A greased gear drive needs its rear closed. The same part holds a small sensor board that reads a magnet on the end of the output shaft. The datum is the gear case's rear face; depths are measured away from the case.

- Case opening: 33 mm across, with a bearing 1 mm inside it.
- Four M3 threads on a 60 mm circle, at 35°, 145°, 230° and 310°.
- The magnet's face lies at 2 mm, on the axis. The board should be about 3 mm from it.
- Board: 27 mm across, 1.6 mm thick, two M2 screws 22 mm apart.
- The sensor's lead leaves sideways, and its exit is potted.
- The drive's plastic cover has a 50.6 mm hole here; its outer face lies at 11 mm.
- No grease may escape; the plate is screwed down on flange sealant. 300 a year.

Sealing, centring and sensing all share one axis, so this is a turned part. Aluminium 6061 cuts easily and is anodised black, as its boss shows through the cover.

A 32.95 mm spigot, 0.8 mm high, centres the plate in the case and stops 0.2 mm short of the bearing, so the plate never loads it. The 67 mm flange is 6 mm thick and has four 3.4 mm holes, drilled in a jig.

The board lies in a pocket 28.4 mm across, whose floor is 6.5 mm behind the case's face. The board's top is then at 4.9 mm, 2.9 mm from the magnet.

The M2 threads are blind, and the floor is 7.5 mm thick under them, so grease has no way out through the screw holes. The lead leaves by a 3 mm hole drilled sideways through the flange, which is easily potted. A 50 mm boss fills the cover's hole and stands 3 mm proud of it.

The model, in FreeCAD:

```python
"""Back plate. Shuts the gear case's rear and carries the sensor board.
z = 0 is the middle of the gear case: its rear face, the datum, lies at z = -12.5, and depths run toward -z."""

import math
import FreeCAD as App
import Part
from FreeCAD import Vector

SLIP = 0.05
LEAD_IN = 0.5
CLEAR = {2: 2.2, 3: 3.4, 4: 4.5, 5: 5.5, 6: 6.6, 8: 9}
CASE_T = 12.5
FLANGE_D, FLANGE_FACE, FLANGE_SCREWS = 67, 18.5, [(30 * math.cos(math.radians(a)), 30 * math.sin(math.radians(a))) for a in (35, 145, 230, 310)]
BACK_END = -26.5
BACK_BOSS = 50
LOWER_Z = -11.5
SENSOR_Z, SENSOR_D, SENSOR_SCREW = -19, 27, 11

SIDES = (-1, 1)


def chamfered(profile):
    """The points of a half section (r, z); a third number chamfers that corner."""
    points = []
    for before, corner, after in zip([profile[-1], *profile], profile, [*profile[1:], profile[0]]):
        here = Vector(corner[0], 0, corner[1])
        if len(corner) > 2:
            for p in (before, after):
                way = (Vector(p[0], 0, p[1]) - here).normalize()
                points.append(here + way * corner[2])
        else:
            points.append(here)
    return points


def revolved(profile):
    """A half section revolved about z."""
    points = chamfered(profile)
    face = Part.Face(Part.makePolygon(points + [points[0]]))
    return face.revolve(Vector(0, 0, 0), Z, 360)


def peg(d, z0, z1, at=(0, 0)):
    """A round boss or hole that is d across from z0 up to z1."""
    return Part.makeCylinder(d / 2, z1 - z0, Vector(at[0], at[1], z0))


def bore(d, origin, way, depth):
    """A drilled hole."""
    return Part.makeCylinder(d / 2, depth, origin, way)


def tapped(d, origin, way, depth, drilled):
    """A blind thread and the core hole under it."""
    core = (d - THREAD_PITCH[d]) / 2
    hole = revolved([(0, 0), (d / 2, 0), (d / 2, depth), (core, depth), (core, drilled), (0, drilled + 0.6 * core)])
    hole.Placement = App.Placement(origin, App.Rotation(Z, way))
    return hole


THREAD_PITCH = {2: 0.4, 3: 0.5, 4: 0.7, 5: 0.8, 6: 1, 8: 1.25}
X = Vector(1, 0, 0)
Z = Vector(0, 0, 1)
CASE_LIP = 33
BACK_TOP = LOWER_Z - 0.2
SENSOR_LEAD_D, SENSOR_LEAD_Y, SENSOR_LEAD_Z = 3, 7, SENSOR_Z + 3
SENSOR_TAP = (4.5, 6)


def back_blank(end):
    """The half section of a back plate whose boss ends there."""
    spigot, room = (CASE_LIP - SLIP) / 2, SENSOR_D / 2 + 0.7
    return [(0, end), (BACK_BOSS / 2, end, LEAD_IN), (BACK_BOSS / 2, -FLANGE_FACE), (FLANGE_D / 2, -FLANGE_FACE, 0.3), (FLANGE_D / 2, -CASE_T, 0.3), (spigot, -CASE_T), (spigot, BACK_TOP, 0.3),
            (room, BACK_TOP), (room, SENSOR_Z), (0, SENSOR_Z)]


def back_plate(end):
    holes = [peg(CLEAR[3], -FLANGE_FACE, -CASE_T, at=at) for at in FLANGE_SCREWS]
    holes += [tapped(2, Vector(0, s * SENSOR_SCREW, SENSOR_Z), Vector(0, 0, -1), *SENSOR_TAP) for s in SIDES]
    holes.append(bore(SENSOR_LEAD_D, Vector(SENSOR_SCREW, SENSOR_LEAD_Y, SENSOR_LEAD_Z), X, FLANGE_D / 2))
    return revolved(back_blank(end)).cut(holes).removeSplitter()


result = back_plate(BACK_END)
Part.show(result)
```
